Bracket under the left tank cradle of a spraying drone, on which the spray arm folds aft by hand. 200 a year.

- Datum: the fold axis, an upright M5 bolt, at the cradle's flat underside; x aft, y outboard.
- Arm knuckle when spread: x = -28 to -4 mm, y = -52 to 22, top at z = -8, 29 high, with an ear round the bolt that reaches x = 7. It must stay put spread and at 90 degrees, and release without tools.
- Cradle: pilot holes for 2.9 screws at x = -49 and 17, y = -56 and -18.
- Over the bolt the cradle is cut away 4 mm deep, at x = -36 to 4 and y = -5 to 5, so the nut and the bolt's end may stand above the underside there.
- A valve socket, 26 x 24, stands in the cradle at x = -16, y = -35, flush with the underside, and needs holding up.
- The cradle's latch slot, 27 wide and centred on x = -16, is open below at y = 8 to 15. Close it up to the latch, at z = 17.
- The filled arm's weight gives 1.3 N m, more in landings.
- Spray, dust, sun.

Clamping, stopping, catching and covering in one piece calls for a shape with undercuts and thin springs. At 200 a year I print it in PA12 powder, which needs no mould and bends without cracking.

An 8 mm plate covers the cradle and holds up the valve socket. A web joins it to a 5 mm jaw below. The knuckle has 0.36 mm of room between them until the M5 bolt draws the jaw in and pinches it; the nut sits in a hexagon pocket. Printed faces stray by about 0.3 mm, so with only 0.06 mm of room many knuckles wouldn't go in; a knuckle that still binds is rubbed down on its top. An upright tongue closes the latch slot.

Spread, the arm rests against the web, and a sprung hook on the other side keeps it from folding. The hook's leaf is 2.5 thick and bends 2.2 over about 24 mm, a strain of 1.4%. A roof over most of it stops a thumb from bending it much further. Folded, the knuckle meets a post on one side of the bolt and a second, longer hook on the other, so it can't turn either way.

CAD program (build123d, mm):

```python
"""Left arm root. In the finished part the brief's datum lies at x = 16, y = -178, z = 184, and outboard is -y."""

from build123d import *

CRADLE_OUT = 193
CRADLE_FOOT = 184
LATCH_Z = 201
ARM_PIVOT, KNUCKLE_Z, ROOT_JAW, ROOT_SCREWS = (16, 178), (147, 176), 5, [(x, y) for x in (-33, 33) for y in (122, 160)]
CATCH_Y = (128, 142)
CATCH_Z = (176.5, 179)
CATCH_HOOK = 2.2
CATCH_END = -27
HOOK_X = (-27, -17)
HOOK_ROOT = 148
FOLD_STOP = (29.5, 36)
X, Y, Z = Vector(1, 0, 0), Vector(0, 1, 0), Vector(0, 0, 1)
ON_FLOOR = (Align.CENTER, Align.CENTER, Align.MIN)
CUT = Mode.SUBTRACT


def aim(at, way, across=None):
    """A place at a point, with its z along way."""
    return Location(Plane(origin=Vector(at), z_dir=Vector(way), x_dir=across))


def block(x0, x1, y0, y1, z0, z1, mode=Mode.ADD):
    with Locations(((x0 + x1) / 2, (y0 + y1) / 2, (z0 + z1) / 2)):
        Box(abs(x1 - x0), abs(y1 - y0), abs(z1 - z0), mode=mode)


def boss(at, way, d, length, mode=Mode.ADD):
    with Locations(aim(at, way)):
        Cylinder(d / 2, length, align=ON_FLOOR, mode=mode)


def bore(at, way, d, depth):
    boss(at, way, d, depth, CUT)


def outline(points, r=0.0):
    """A polygon with rounded corners; a third number gives a corner its own radius."""
    with BuildSketch() as shape:
        Polygon(*[p[:2] for p in points], align=None)
        for p in points:
            if radius := p[2] if len(p) > 2 else r:
                fillet(shape.vertices().sort_by_distance((*p[:2], 0))[0], radius)
    face = shape.sketch.face()
    return face if face.normal_at().Z > 0 else -face


LATCH_HALF = 13
KNUCKLE_HALF = 12
WEB_X = KNUCKLE_HALF + 0.05


def make_right_arm_root():
    """A fork under the cradle: its bolt pinches the knuckle; its web and a sprung catch hold the arm when spread, a post and a second catch when folded."""
    low, high = KNUCKLE_Z
    under, over, hook = *CATCH_Z, -KNUCKLE_HALF - 0.4
    folded = ARM_PIVOT[1] + ARM_PIVOT[0] - KNUCKLE_HALF  # the side of the folded knuckle
    with BuildPart() as root:
        extrude(Pos(0, 0, high + 0.03) * outline([(-39, 115), (39, 115), (39, 184), (30, CRADLE_OUT), (-30, CRADLE_OUT), (-39, 184)], 5), CRADLE_FOOT - high - 0.03)
        block(-LATCH_HALF, LATCH_HALF, CRADLE_OUT - 4, CRADLE_OUT - 1, CRADLE_FOOT, LATCH_Z - 0.2)  # this tongue shuts the cradle under the latch
        block(WEB_X, 28, 130, 154, low - 1, high + 1)
        extrude(Pos(0, 0, low - 0.33) * outline([(4, 130), (28, 130), (28, 164), (FOLD_STOP[1], 170, 0), (FOLD_STOP[1], ARM_PIVOT[1] + 10), (4, ARM_PIVOT[1] + 10)], 5), -ROOT_JAW)  # printed faces stray by 0.3, and the bolt draws the room in
        block(*FOLD_STOP, folded - 10, folded - 0.05, low - 1, high + 1)
        block(CATCH_END, WEB_X, CATCH_Y[0] - 1, CATCH_Y[1] + 1, high, over + 3.4, CUT)  # its roof keeps a thumb from overbending the catch
        block(CATCH_END - 2, CATCH_END + 10, CATCH_Y[0] - 1, CATCH_Y[1] + 1, high, CRADLE_FOOT, CUT)
        block(HOOK_X[0] - 1, HOOK_X[1] + 1, HOOK_ROOT, folded + 1, high, over + 3.4, CUT)
        tip = folded - 0.4
        second = outline([(HOOK_ROOT, over), (HOOK_ROOT, under), (tip - 10, under), (tip - 1.2, high - CATCH_HOOK), (tip, high - CATCH_HOOK), (tip, over)])
        extrude(Plane.YZ.offset(HOOK_X[0]) * second, HOOK_X[1] - HOOK_X[0], dir=X)
        catch = outline([(WEB_X, over), (WEB_X, under), (hook, under), (hook, high - CATCH_HOOK), (hook - 1.2, high - CATCH_HOOK), (hook - 6.6, under), (CATCH_END, under), (CATCH_END, over)])
        extrude(Plane.XZ.offset(-CATCH_Y[0]) * catch, CATCH_Y[1] - CATCH_Y[0], dir=Y)
        bore((*ARM_PIVOT, low - ROOT_JAW - 1), Z, 5.2, 50)
        with BuildSketch(Plane.XY.offset(CRADLE_FOOT)):
            with Locations(ARM_PIVOT):
                RegularPolygon(4.15, 6, major_radius=False)  # holds the nut
        extrude(amount=-4.8, mode=CUT)
        for x, y in ROOT_SCREWS:
            bore((x, y, high), Z, 3.2, 10)
            bore((x, y, high + 4), -Z, 6.4, 4)
    return root.part


with BuildPart() as root:
    add(mirror(make_right_arm_root(), Plane.XZ, mode=Mode.PRIVATE))

result = root.part
```
